Needed: a cover for the controller on a robot's back, 3,000 a year. Sizes count from the centre of the board's upper face. The board is 67 by 61 mm and lies loose on four bosses of a 72 by 66 mm case, whose 2.2 mm tapping screws stand 20 mm to either side, 11 mm below and 6 mm above the centre. The case's rim ends 0.3 mm below the board's upper face. Sockets along the top and both sides must stay open, and the power switch on the top edge, whose slider moves 2 mm, must stay within reach. Four keys in the lower middle stand 17 mm high, and two pairs of fuses, 17.2 mm to either side of them, 16.3 mm. The jack is 11 mm high. If the robot falls on its back, its 17 N must not rest on the keys. Lamps, microphone and buzzer need openings, and the battery's two 1.8 mm wires pass up the left side and must be held there.

The lid also has to clamp the board. Four screw wells reach down to it, and the rim stops 0.1 mm higher, so the wells bear first.

The roof lies 15 mm above the board, clear of the jack but lower than the fuses. I raise it only over these, in two hoods 18.8 mm high that leave 0.9 mm above the fuses. The keys between them poke 2 mm through the roof and end 1.8 mm below the hoods, so in a fall the robot lands on the hoods.

It is ABS with a 1.8 mm wall, 1.6 mm in the hoods, and 1.5 degrees of draft. All socket openings are notches that run out at the rim, so the mould needs no slides. The trough on the left side opens upward for the same reason. The wires are pressed into its 2.2 mm slot one over the other, and two nibs hold them.

The model, in FreeCAD:

```python
"""Controller lid. The centre of the board's upper face lies at (0, 0, 15); y points up the robot's back, z away from it."""

import math
import FreeCAD as App
import Part
from FreeCAD import Vector

SHELL = 1.8
DRAFT = 0.6
TAP_HOLE = 2.6
PACK_W = 72
PACK_H = 66
PACK_SPLIT = 15
PACK_DEPTH = 30
PACK_CORNER = 5
PACK_SCREWS = [(x, y) for x in (-20, 20) for y in (-11, 6)]
LID_RIM = PACK_SPLIT + 0.1
BOARD_W = 67
BOARD_H = 61
LIMB_PORT_X = BOARD_W / 2 + 0.5
PORTS = {"right leg": (LIMB_PORT_X, -25, -90), "right arm": (LIMB_PORT_X, -14, -90), "range": (BOARD_W / 2, -4, -90),
         "left leg": (-LIMB_PORT_X, -25, 90), "left arm": (-LIMB_PORT_X, -14, 90), "gyro x": (-BOARD_W / 2, -4, 90), "gyro y": (-BOARD_W / 2, 5, 90),
         "eyes": (0.5, BOARD_H / 2, 0), "spare bus": (-9.5, BOARD_H / 2, 0)}
RADIO_AT = (-20.5, BOARD_H / 2, 0)  # JST S4B-PH-K
USB_AT = (BOARD_W / 2, 7, -90)
USB_W = 7.7
USB_H = 4
JACK_AT = (25, BOARD_H / 2, 0)
SWITCH_AT = (11, BOARD_H / 2, 0)
INLET_AT = (-BOARD_W / 2, 16.6, 90)
INLET_W = 10.2
INLET_H = 5.2
BUTTONS = [(x, y) for y in (-18.5, -26) for x in (-4.5, 4.5)]
LAMPS = [(x, -9.2) for x in (-15.7, -13.2, -10.7)]
MICROPHONE_AT = (12, 6)
FUSE_X, FUSE_ROWS = 17.2, {"leg": -26.1, "arm": -18.7}
HOOD_W, HOOD_TOP = 16, 33.8  # two hoods of the lid cover the fuses and stand proud of the keys between them
TROUGH_YS, TROUGH_Z, TROUGH_H, TROUGH_WALL, TROUGH_W = (-24, -7), PACK_SPLIT + INLET_H + 0.4, 7, 1.5, 2  # holds the pack's lead on the lid's side


def outline(plan, z, radius=0, inset=0):
    """The wire of a rectangle, given by two opposite corners."""
    (x0, y0), (x1, y1) = plan
    x0, y0, x1, y1 = x0 + inset, y0 + inset, x1 - inset, y1 - inset
    if not radius:
        return Part.makePolygon([Vector(x0, y0, z), Vector(x1, y0, z), Vector(x1, y1, z), Vector(x0, y1, z), Vector(x0, y0, z)])
    r = radius
    up = Vector(0, 0, 1)
    return Part.Wire([
        Part.makeLine(Vector(x0 + r, y0, z), Vector(x1 - r, y0, z)),
        Part.makeCircle(r, Vector(x1 - r, y0 + r, z), up, 270, 360),
        Part.makeLine(Vector(x1, y0 + r, z), Vector(x1, y1 - r, z)),
        Part.makeCircle(r, Vector(x1 - r, y1 - r, z), up, 0, 90),
        Part.makeLine(Vector(x1 - r, y1, z), Vector(x0 + r, y1, z)),
        Part.makeCircle(r, Vector(x0 + r, y1 - r, z), up, 90, 180),
        Part.makeLine(Vector(x0, y1 - r, z), Vector(x0, y0 + r, z)),
        Part.makeCircle(r, Vector(x0 + r, y0 + r, z), up, 180, 270),
    ])


def corners(width, height, centre=(0, 0)):
    return [(centre[0] + u * width / 2, centre[1] + u * height / 2) for u in (-1, 1)]


def block(xs, ys, zs, radius=0):
    face = Part.Face(outline(list(zip(xs, ys)), zs[0], radius))
    return face.extrude(Vector(0, 0, zs[1] - zs[0]))


def drafted(plan, start, end, radius=0, angle=DRAFT, inset=0):
    """An outline that narrows by the draft angle from start to end."""
    lean = abs(end - start) * math.tan(math.radians(angle))
    return Part.makeLoft([outline(plan, start, radius, inset), outline(plan, end, radius and max(radius - lean, 0.3), inset + lean)], True, True)


def rounds(spots, diameter, start, end, angle=0):
    """Bosses or holes from start to end, narrowing by the draft angle."""
    length = end - start
    if angle:
        end_radius = diameter / 2 - length * math.tan(math.radians(angle))
        return [Part.makeCone(diameter / 2, end_radius, length, Vector(x, y, start)) for x, y in spots]
    return [Part.makeCylinder(diameter / 2, length, Vector(x, y, start)) for x, y in spots]


def round_top(solid, radius):
    top = max(v.Z for v in solid.Vertexes)
    return solid.makeFillet(radius, [e for e in solid.Edges if abs(e.CenterOfMass.z - top) < 1e-4])


def lid_notches():
    """The openings in the lid's wall: jack, switch, USB and three rows of sockets."""
    openings = [(JACK_AT, 9.6, 11.3), (SWITCH_AT, 5.5, 4.5), (USB_AT, USB_W + 0.8, USB_H + 0.5)]
    for a, b in ((PORTS["right leg"], PORTS["range"]), (PORTS["left leg"], INLET_AT), (PORTS["eyes"], RADIO_AT)):
        openings.append(([(u + v) / 2 for u, v in zip(a, b)], math.dist(a, b) + INLET_W + 0.4, INLET_H + 0.4))
    notches = []
    for (x, y, turn), width, height in openings:
        notch = drafted(corners(width + 0.11 * height, 5.5, (0, 1.5)), 0, height, angle=3)
        notch.Placement = App.Placement(Vector(x, y, PACK_SPLIT), App.Rotation(Vector(0, 0, 1), turn))
        notches.append(notch)
    return notches


def fuse_hoods(inset=0):
    hoods = []
    for way in (1, -1):
        plan = corners(HOOD_W, HOOD_W, (way * FUSE_X, sum(FUSE_ROWS.values()) / 2))
        hood = drafted(plan, PACK_DEPTH - 3, HOOD_TOP - inset, radius=3 - inset, angle=1.5, inset=inset)
        hoods.append(round_top(hood, 2.2 - inset))
    return hoods


def trough_plan():
    outside, root = -PACK_W / 2 - TROUGH_W - TROUGH_WALL, 1 - PACK_W / 2
    return [(outside, TROUGH_YS[0]), (root, TROUGH_YS[1])]


def lead_trough():
    """The pack's two wires are pressed into it, one over the other, and two nibs grip them."""
    wall, floor, top = -PACK_W / 2 - TROUGH_W, TROUGH_Z + TROUGH_WALL, TROUGH_Z + TROUGH_H
    trough = drafted(trough_plan(), TROUGH_Z, top, angle=1)
    profile = [(wall, floor), (0, floor), (0, top), (wall - 0.1, top), (wall, floor)]
    groove = Part.Face(Part.makePolygon([Vector(x, -PACK_H, z) for x, z in profile])).extrude(Vector(0, 2 * PACK_H, 0))
    nibs = rounds([(wall - 0.2, TROUGH_YS[0] + 3), (wall - 0.2, TROUGH_YS[1] - 3)], 1.6, floor, top, DRAFT)
    return trough.cut(groove.cut(nibs))


plan = corners(PACK_W, PACK_H)
lid = round_top(drafted(plan, LID_RIM, PACK_DEPTH, radius=PACK_CORNER, angle=1.5), 3.5)
lid = lid.multiFuse([*fuse_hoods(), lead_trough()]).removeSplitter()

room = drafted(plan, PACK_SPLIT, PACK_DEPTH - SHELL, radius=PACK_CORNER - SHELL, angle=1.5, inset=SHELL)
room = round_top(room, 3.5 - SHELL)
room = room.multiFuse(fuse_hoods(SHELL - 0.2)).removeSplitter()
lid = lid.cut(room)

lid = lid.multiFuse(rounds(PACK_SCREWS, 7.2, PACK_SPLIT, PACK_DEPTH - 1, -DRAFT)).removeSplitter()  # screw wells that hold the board down
lid = lid.cut(rounds(PACK_SCREWS, 4.8, PACK_SPLIT + SHELL, PACK_DEPTH, -DRAFT))
lid = lid.cut(rounds(PACK_SCREWS, TAP_HOLE, PACK_SPLIT, PACK_DEPTH))
lid = lid.cut(rounds(BUTTONS, 4.4, PACK_DEPTH - SHELL, PACK_DEPTH))
lid = lid.cut(rounds([*LAMPS, MICROPHONE_AT], 1.5, PACK_DEPTH - SHELL, PACK_DEPTH))
vents = [block((4 * k - 0.8, 4 * k + 0.8), (12, 24), (PACK_DEPTH - SHELL, PACK_DEPTH), 0.7) for k in range(-3, 4)]
lid = lid.cut(vents)
lid = lid.cut(lid_notches())

result = lid.removeSplitter()
Part.show(result)
```
